- The turning outer body of a crawler's travel drive: it takes torque from two planetary stages and passes it to the sprocket. Datum: the sprocket's mid-plane, v outward.
- Planets, module 2.5, 25°, shift -0.2: four with 30 teeth on radius 58.75, v 28 to 78; three with 32 teeth on radius 56.25, v 106 to 126.
- Two bearings of 200 mm outside diameter, 20 wide, at v -33 and -10, with a 3 mm snap ring between.
- Face seal seat 212 x 10, from v -45 outward; a fixed cup of 222 mm lies inboard, and a fixed flange at v -61.
- Sprocket: 236 mm bore, 20 mm web, twelve 15.5 mm holes on 264 mm, fitted from outside.
- Cover: 200 mm spigot, twelve M8 screws on 218 mm, seat at v 139.
- 10.4 kN m peak; oil inside, mud outside.
- 400 a year.

Both stages fit one ring: twice 30 plus a sun of 17, or twice 32 plus 13, make 77 teeth. A single toothing from v 27 to 128 therefore serves both, and no joint has to carry torque between two rings.

Its roots lie on 197.8 mm, inside the 200 mm bores at either end, so a broach passes straight through. The teeth are then induction hardened, which is why the body is 42CrMo4. At the roots 19 mm of wall remain, with 6 mm between them and the cover's screw threads.

A flanged, hollow body wastes much metal if cut from solid, so it is sand cast on a core and turned from both ends. The 22 mm flange, 292 across, has twelve M14 threads, and its face at v -10 seats the sprocket's web. The bearing seats are ground, with a 203 mm groove between them for the snap ring. At the inboard end a 224 mm bore reaches over the fixed cup with 1 mm all round, which keeps coarse dirt from the seal.

The part in CadQuery (millimetres):

```python
"""Ring housing."""

import math
import cadquery as cq

WEB_T = 20
MOTOR_PLATE_T = 20
MOTOR_PLATE_V = -102
DRIVE_SEAT = (274, 1)  # the recess in the machine's motor plate that seats the drive's fixed flange: diameter and depth
SEAL_GAP = 1
MODULE, PRESSURE_ANGLE, SHIFT, BACKLASH = 2.5, 25, 0.2, 0.15
RING = 77
RING_TIP_R = 93.5
RING_ROOT_R = 98.9
HUB_FLANGE = (MOTOR_PLATE_V + MOTOR_PLATE_T - DRIVE_SEAT[1], -61)
SPROCKET_PCD = 264
COVER_PCD = 218
DRIVE_BOLTS = 12
MAIN_BEARING = (160, 200, 20)
BEARING_V = -33
SNAP_T = 3
SNAP_GROOVE_D = 203
BEARING_PRESS = 0.03
PILOT_PLAY = 0.2
OUTER_SEAT = MAIN_BEARING[1] - 2 * BEARING_PRESS
SNAP_V = BEARING_V + MAIN_BEARING[2]
DRIVE_SEAL = (190, 212, 10)
DRIVE_SEAL_V = -45
SEAL_CUP_D = 222
HOUSING_D = 236
HOUSING_FLANGE_D = 292
HOUSING_FLANGE_T = 22
HOUSING_END = 139
GEAR_V = 27
GEAR_END = 128
COVER_THREAD = 19
HOUSING = [(2 * RING_TIP_R, GEAR_END), (MAIN_BEARING[1], GEAR_END), (MAIN_BEARING[1], HOUSING_END, 1), (HOUSING_D - PILOT_PLAY, HOUSING_END, 1.5),
           (HOUSING_D - PILOT_PLAY, -WEB_T / 2), (HOUSING_FLANGE_D, -WEB_T / 2, 1), (HOUSING_FLANGE_D, -WEB_T / 2 - HOUSING_FLANGE_T, 1),
           (HOUSING_D, -WEB_T / 2 - HOUSING_FLANGE_T), (HOUSING_D, HUB_FLANGE[1] + SEAL_GAP, 1), (SEAL_CUP_D + 2 * SEAL_GAP, HUB_FLANGE[1] + SEAL_GAP, 0.5),
           (SEAL_CUP_D + 2 * SEAL_GAP, DRIVE_SEAL_V + SEAL_GAP / 2), (DRIVE_SEAL[1], DRIVE_SEAL_V + SEAL_GAP / 2, 1), (DRIVE_SEAL[1], DRIVE_SEAL_V + DRIVE_SEAL[2]),
           (OUTER_SEAT, DRIVE_SEAL_V + DRIVE_SEAL[2], 1), (OUTER_SEAT, SNAP_V), (SNAP_GROOVE_D, SNAP_V), (SNAP_GROOVE_D, SNAP_V + SNAP_T), (OUTER_SEAT, SNAP_V + SNAP_T),
           (OUTER_SEAT, GEAR_V), (2 * RING_TIP_R, GEAR_V)]


def polar(radius, degrees):
    return radius * math.cos(math.radians(degrees)), radius * math.sin(math.radians(degrees))


def circle_of(diameter, count, start=0):
    return [polar(diameter / 2, start + 360 * k / count) for k in range(count)]


def half_section(corners):
    """Points of the profile; a corner's third number is its chamfer."""
    points = []
    for i, (d, z, *size) in enumerate(corners):
        corner = cq.Vector(d / 2, z, 0)
        if not size:
            points.append(corner)
            continue
        for other in (corners[i - 1], corners[(i + 1) % len(corners)]):
            along = (cq.Vector(other[0] / 2, other[1], 0) - corner).normalized()
            points.append(corner + along * size[0])
    return points


def turned(corners):
    return cq.Workplane("XZ").polyline(half_section(corners)).close().revolve(360, (0, 0, 0), (0, 1, 0))


def involute(plane, teeth, shift, tip_r, root_r, backlash, turn=0):
    """Outline of a spur gear; a tooth points along x before it is turned."""
    pitch_r, pressure = MODULE * teeth / 2, math.radians(PRESSURE_ANGLE)
    base_r = pitch_r * math.cos(pressure)

    def half_tooth(r):
        roll = math.acos(base_r / r)
        return math.degrees((math.pi / 2 + 2 * shift * math.tan(pressure) - backlash / MODULE) / teeth + math.tan(pressure) - pressure - math.tan(roll) + roll)

    radii = [root_r + (tip_r - root_r) * part for part in (0, 0.15, 0.4, 0.7, 1)]
    outline = plane.moveTo(*polar(root_r, turn - half_tooth(root_r)))
    for middle in [turn + 360 * k / teeth for k in range(teeth)]:
        rising, falling = [[polar(r, middle + way * half_tooth(r)) for r in radii] for way in (-1, 1)]
        outline = (
            outline
            .threePointArc(rising[1], rising[2])
            .threePointArc(rising[3], rising[4])
            .threePointArc(polar(tip_r, middle), falling[4])
            .threePointArc(falling[3], falling[2])
            .threePointArc(falling[1], falling[0])
            .threePointArc(polar(root_r, middle + 180 / teeth), polar(root_r, middle + 360 / teeth - half_tooth(root_r)))
        )
    return outline.close()


def ring_teeth():
    plane = cq.Workplane("XY", origin=(0, 0, GEAR_V))
    return involute(plane, RING, -SHIFT, RING_ROOT_R, RING_TIP_R, -BACKLASH, 180 / RING)


def blind_thread(size, pitch, depth):
    """Cutter for a tapped hole that runs down from z = 0; the drill goes three pitches deeper."""
    drilled, core = depth + 3 * pitch, round(size - pitch, 1)
    return turned([(0, 0), (size, 0), (size, -depth), (core, -depth), (core, -drilled), (0, -drilled - 0.3 * core)])


housing = (
    turned(HOUSING)
    .cut(ring_teeth().extrude(GEAR_END - GEAR_V))
    .copyWorkplane(cq.Workplane("XY", origin=(0, 0, -WEB_T / 2)))
    .pushPoints(circle_of(SPROCKET_PCD, DRIVE_BOLTS))
    .hole(14)  # M14
)

thread = blind_thread(8, 1.25, COVER_THREAD)
for x, y in circle_of(COVER_PCD, DRIVE_BOLTS, 180 / DRIVE_BOLTS):
    housing = housing.cut(thread.translate((x, y, HOUSING_END)))

result = housing
```
